At the mast's head a 25 mm top plate runs round the front and outer side of each column but stops at its rear face. This part continues the plate's edge behind the column. The carriage is lifted in and out here, and its heel passes only 8 mm behind the column, so the part has to come off with hand tools.

Measure from the column's outer face (x, inward), rear face (y, to the rear) and top (z). The column is 50 wide. Its rear flange is 15 thick and has M6 threads right through at x 22 and 39, z -12.5. Rollers run inside that flange. The top plate stands out to x -20 and ends 0.5 short of the rear face. A cap lies on top at z 0.

It sees only knocks. Make one part for left and right, 600 a year.

With no working load, fit and removal decide the shape. The lip is cut from 25 mm S355, the same thickness as the top plate, so that the edge runs on level. It is 70 mm long, from x -20 to 50, to match the plate's outer edge and the column's inner one. It stands 28 mm to the rear, with its two rear corners rounded to 8 mm.

Two M6 x 40 countersunk screws go through the 28 mm and leave 12 mm in the 15 mm flange. They hold well and do not reach the rollers' track. Their heads lie flush in the rear edge, except that the one at x 39 reaches x 45.7, past the start of the rounded corner at x 42, where its rim stands up to 0.9 mm proud. On an edge that sees only knocks this can stay.

The holes sit at mid thickness, so the lip can be turned over and fits either column. The outline is laser cut, then the two edge holes are drilled and countersunk.

CAD program (build123d, mm):

```python
"""Mast lip. The top plate's rear edge, which comes off to let the carriage out.

x and y are the brief's; z is 0 at mid thickness, 12.5 below the column's top.
"""

import math
from build123d import *

def sin(degrees):
    return math.sin(math.radians(degrees))


def tan(degrees):
    return math.tan(math.radians(degrees))


CLEAR = {3: 3.4, 4: 4.5, 5: 5.5, 6: 6.6, 8: 9, 10: 11, 12: 13.5, 16: 17.5}  # ISO 273 medium
mast_half = 310
mast_y = -104.5
column_w = 50
column_d = 101
top_t = 25
top_rear = -26
top_wing = 330
lip_screws = (22, 39)
column_rear = mast_y + column_d / 2
CUT = Mode.SUBTRACT


def facing(point, way):
    return Location(Plane(point, z_dir=way))


def outline(corners):
    """A face through corners (x, y) or (x, y, radius)."""
    spans = []
    for before, here, after in zip([corners[-1], *corners], corners, [*corners[1:], corners[0]]):
        point = Vector(*here[:2])
        if len(here) == 2:
            spans.append([point])
            continue
        back, ahead = (Vector(*before[:2]) - point).normalized(), (Vector(*after[:2]) - point).normalized()
        half = back.get_angle(ahead) / 2
        reach = here[2] / tan(half)
        spans.append([point + back * reach, point + (back + ahead).normalized() * (here[2] / sin(half) - here[2]), point + ahead * reach])
    edges = []
    for span, following in zip(spans, [*spans[1:], spans[0]]):
        if len(span) == 3:
            edges.append(Edge.make_three_point_arc(*span))
        if (following[0] - span[-1]).length > 1e-5:
            edges.append(Edge.make_line(span[-1], following[0]))
    face = Face(Wire(edges))
    return face if face.normal_at().Z > 0 else -face


def spun(profile):
    """The solid of a profile (r, z) about z."""
    return Solid.revolve(Plane.XZ * outline(profile), 360, Axis.Z)


def bore(places, profile):
    with Locations(*places):
        add(spun(profile), mode=CUT)


def sink(places, d, depth):
    """A through hole for an ISO 10642 screw."""
    head, hole = 1.12 * d, CLEAR[d] / 2
    bore(places, [(0, 0), (0, -depth), (hole, -depth), (hole, hole - head), (head, 0)])


with BuildPart() as lip:
    extrude(outline([(column_w, 0), (column_w, top_rear - column_rear, 8), (mast_half - top_wing, top_rear - column_rear, 8), (mast_half - top_wing, 0)]), top_t / 2, both=True)
    sink([facing((x, top_rear - column_rear, 0), (0, 1, 0)) for x in lip_screws], 6, top_rear - column_rear)

result = lip.part
```
